Ten magnets, each 11.4 mm wide and 2.7 mm thick in the middle, with a flat inner face and an outer face on a 46.4 mm circle, sit round the steel core of a servo motor's rotor. This is the sheet that the core is stacked from, in three packets of 24 mm that are pressed on a 25.04 mm shaft seat. It must place the magnets evenly for bonding, carry their flux, and pass on 22 Nm at peak and speeds up to 6,000 rpm. The yearly need is 36,000 packets.

Flat-backed magnets want flat seats, so the outline has ten flats, 20.5 mm from the axis: 23.2 mm less the magnet's 2.7. Each flat is 11.5 mm wide, which leaves 0.05 mm beside the magnet for glue. Between the flats stand nibs, 0.8 mm high and about 2 mm wide. They set the pitch while the glue cures, and stay low so that little flux takes the short way through them.

The sheets are blanked from 0.5 mm M400-50A in a progressive die and bonded by their varnish into packets. The bore is 25 mm, reamed a packet at a time, because the press fit is only 0.04 mm and stacked punched edges would vary too much.

Five holes of 3 mm lie on a 33 mm circle. They leave 2.5 mm of steel both to the bore and to the magnets' seats.

CAD program (CadQuery, mm):

```python
"""Rotor lamination."""

import math

import cadquery as cq

SHEET = 0.5
POLES = 10
ROTOR_SEAT_D = 25
MAGNET_X = 20.5
MAGNET_W = 11.4
NIB_H, VENT_R, VENT_D = 0.8, 16.5, 3

flat = MAGNET_W / 2 + 0.05
pole = [(MAGNET_X + NIB_H, -flat - 0.1), (MAGNET_X, -flat), (MAGNET_X, flat), (MAGNET_X + NIB_H, flat + 0.1)]  # a seat between two nibs

outline = []
for k in range(POLES):
    a = 2 * math.pi * k / POLES
    outline += [(x * math.cos(a) - y * math.sin(a), x * math.sin(a) + y * math.cos(a)) for x, y in pole]

lamination = (
    cq.Workplane("XY")
    .polyline(outline)
    .close()
    .moveTo(0, 0)
    .circle(ROTOR_SEAT_D / 2)
    .polarArray(VENT_R, 0, 360, POLES // 2)
    .circle(VENT_D / 2)
    .extrude(SHEET)
)

result = lamination
```
